A gripper lifts steel arches and presses them against a tunnel roof. The arch lies along the gripper's beam on two raised supports. Design the support.

- It stands across the beam's flat top, which is 152 mm wide.
- A landing strip, 320 × 44 mm and 25.4 mm thick, is welded on top of it, along its length.
- A 6.35 mm cap with a plugged vent hole is welded over each end.
- Clamp cylinders beside it reach 99.8 mm above the beam's top. The arch, lying on the strip, must clear them.
- Arch flanges are 100 to 230 mm wide.
- The lifting cylinder can press up to 65 kN through one support.
- It has about 90 mm of room along the beam at the tighter place, welds included.
- Rock dust, water and knocks. 120 a year.

The strip supplies 25.4 mm of the height, so at least 74.4 mm is left for this part. Square hollow section of 76.2 mm makes 101.6 mm in all, which clears the cylinders by 1.8 mm. A solid block would do the same at several times the weight, out at the end of a long boom.

The 4.8 mm side walls stand about 14 mm outside the strip's edges, so the tube's top bends between them. If the thick strip spreads 65 kN over its 320 mm, that bending is about 183 MPa. A 100 mm flange loads it harder: if the strip spreads the load at 45°, to about 151 mm, the bending is about 390 MPa, over the steel's 355 MPa yield. The part as drawn misses this need. Its wall must grow to 6.35 mm at the same outside size, which brings the bending down to about 205 MPa. The flat on top then shrinks to about 51 mm, which still takes the strip, with the toes of its welds at the corners. The thicker tube is still to be tested under a narrow flange.

At 350 mm, the tube supports the whole strip and leaves 15 mm at each end for its weld. It overhangs the beam by 99 mm on each side. The flat between the corner radii is about 57 mm wide, enough for the 44 mm strip and a fillet weld along both edges. The part is a straight cut of S355 section, with no holes.

CAD program (FreeCAD, mm):

```python
"""Rib rest, centred on the origin with its length along z and y up; the beam's top is at y = -38.1."""

import FreeCAD as App
import Part
from FreeCAD import Vector

REST_W, REST_H, REST_WALL, REST_R = 76.2, 76.2, 4.76, 9.5
REST_L = 350


def rounded_bar(w, h, r, z0, z1):
    """Solid bar along z, w along x and h along y, with its long edges rounded to r."""
    bar = Part.makeBox(w, h, z1 - z0, Vector(-w / 2, -h / 2, z0))
    long_edges = [e for e in bar.Edges if e.BoundBox.ZLength > (z1 - z0) / 2]
    return bar.makeFillet(r, long_edges)


def box_tube(w, h, wall, r, z0, z1):
    """Hollow section along z, w along x and h along y."""
    outer = rounded_bar(w, h, r, z0, z1)
    inner = rounded_bar(w - 2 * wall, h - 2 * wall, r - wall, z0, z1)
    return outer.cut(inner)


result = box_tube(REST_W, REST_H, REST_WALL, REST_R, -REST_L / 2, REST_L / 2)
Part.show(result)
```
